- Holds a robot's battery down on the base's steel floor, and comes off when the pack is changed.
- Pack: 200 (x) × 128 (y) × 155 high, 6.4 kg, standing on a 2 mm rubber mat.
- Datum: the floor's top under the pack's centre.
- Threads in the floor: M4 at x = ±117, each side at y = -1 and y = 21.
- The pack's socket on top, x = 40 to 70 and y = -45 to -25, stays free for its plug.
- A loose 3 mm lead of the rear contact edge runs along y at x = -120, 24 above the floor. It must not be pinched.
- Load: knocks in transport of 3 g, so 190 N upward.
- Room: 180 above the floor.
- 30 a year, used indoors.

One bent strip over the pack, with a foot at each side, reaches all four threads and lifts off in one piece, once the lead over one foot is pushed aside. When the strap goes back, the lead must be held clear until that foot is screwed down, or the foot pinches it; after that it runs 16 mm above the screws' heads. I cut it from 2 mm 5052, which bends well at an inside radius of one thickness.

Its underside lies 160.5 mm above the floor, while pack and mat stand 157 high. In the 3.5 mm between, a 40 × 40 pad of soft cellular rubber, 5 mm thick, is glued under each end of the top, right up to the bend. Fastening takes up the other 1.5 mm, most of it in the pads, and 0.5 mm of that is left even where pack and strap are 1 mm off in height, so the pack doesn't rattle. A bare strap, 0.3 mm too low for the pack, wouldn't surely stop that: the mat gives 0.3 mm only under several kN, so tightening would bend the feet instead, and the heights of pack and strap vary by more than 0.3 mm. The model below is the metal strip alone; the pads are cut from sheet. Each leg has 0.3 mm of play beside the pack.

The strip is 40 mm wide and centred on the screws at y = 10, which keeps it 15 mm from the socket.

The feet and the ends of the top are the weak places. Half of 190 N pulls on each leg, 15.7 mm from the screws: 1.5 N m on a 31 × 2 section between and beside the holes (20.7 mm³), or 72 MPa. The same 95 N presses on the top at the pad's middle, 23 mm from the leg: at most 2.2 N m on a 40 × 2 section (26.7 mm³), or 82 MPa. The pads' squeeze doesn't add to this, as a knock first takes it off the mat. In temper H32 the alloy bears 160 MPa, nearly twice the higher of the two.

The part in CadQuery (millimetres):

```python
"""Battery strap. Lies along y in its own coordinates.
The origin is on the floor's top, midway between the screws: x = 0, y = 10 in the brief. x here is the brief's y, and y here is the brief's -x.
STRAP_Y counts from the robot's origin, 250 before the pack's centre."""

import cadquery as cq

SIDES = {1: "left", -1: "right"}
CLEAR = {2: 2.4, 2.5: 2.9, 3: 3.4, 4: 4.5, 5: 5.5, 6: 6.6, 8: 9}

BATTERY = (200, 128, 155)
MAT_T = 2
STRAP_Y = 260
STRAP_T = 2
STRAP_W = 40
STRAP_FOOT = 22
STRAP_SCREWS = [(s * (BATTERY[0] / 2 + 17), STRAP_Y + v) for s in SIDES for v in (-11, 11)]

BATTERY_Z = MAT_T
STRAP_PAD_T, STRAP_SQUEEZE = 5, 1.5  # a 40 x 40 pad of soft cellular rubber is glued under each end of the top; fastening takes up the squeeze
STRAP_HALF, STRAP_TOP = BATTERY[0] / 2 + STRAP_T / 2 + 0.3, BATTERY_Z + BATTERY[2] + STRAP_PAD_T - STRAP_SQUEEZE + STRAP_T / 2
STRAP_HOLES = [(y - STRAP_Y, x) for x, y in STRAP_SCREWS]

end = STRAP_HALF + STRAP_FOOT
outside, inside = STRAP_HALF + STRAP_T / 2, STRAP_HALF - STRAP_T / 2
top, underside = STRAP_TOP + STRAP_T / 2, STRAP_TOP - STRAP_T / 2


def at_bend(edge):
    """Leaves out the edges at the tips of the feet."""
    return abs(edge.Center().y) < STRAP_HALF + STRAP_T


strap = (
    cq.Workplane("YZ", origin=(-STRAP_W / 2, 0, 0))
    .polyline([
        (-end, 0), (-inside, 0), (-inside, underside),
        (inside, underside), (inside, 0), (end, 0),
        (end, STRAP_T), (outside, STRAP_T), (outside, top),
        (-outside, top), (-outside, STRAP_T), (-end, STRAP_T),
    ])
    .close()
    .extrude(STRAP_W)
)

# the inner bend radius is one thickness
strap = strap.edges("|X and (not <Z) and (not >Z)").filter(at_bend).fillet(STRAP_T)
strap = strap.edges("|X and (<Z or >Z)").filter(at_bend).fillet(2 * STRAP_T)

holes = cq.Workplane("XY").pushPoints(STRAP_HOLES).circle(CLEAR[4] / 2).extrude(STRAP_T)

result = strap.cut(holes)
```
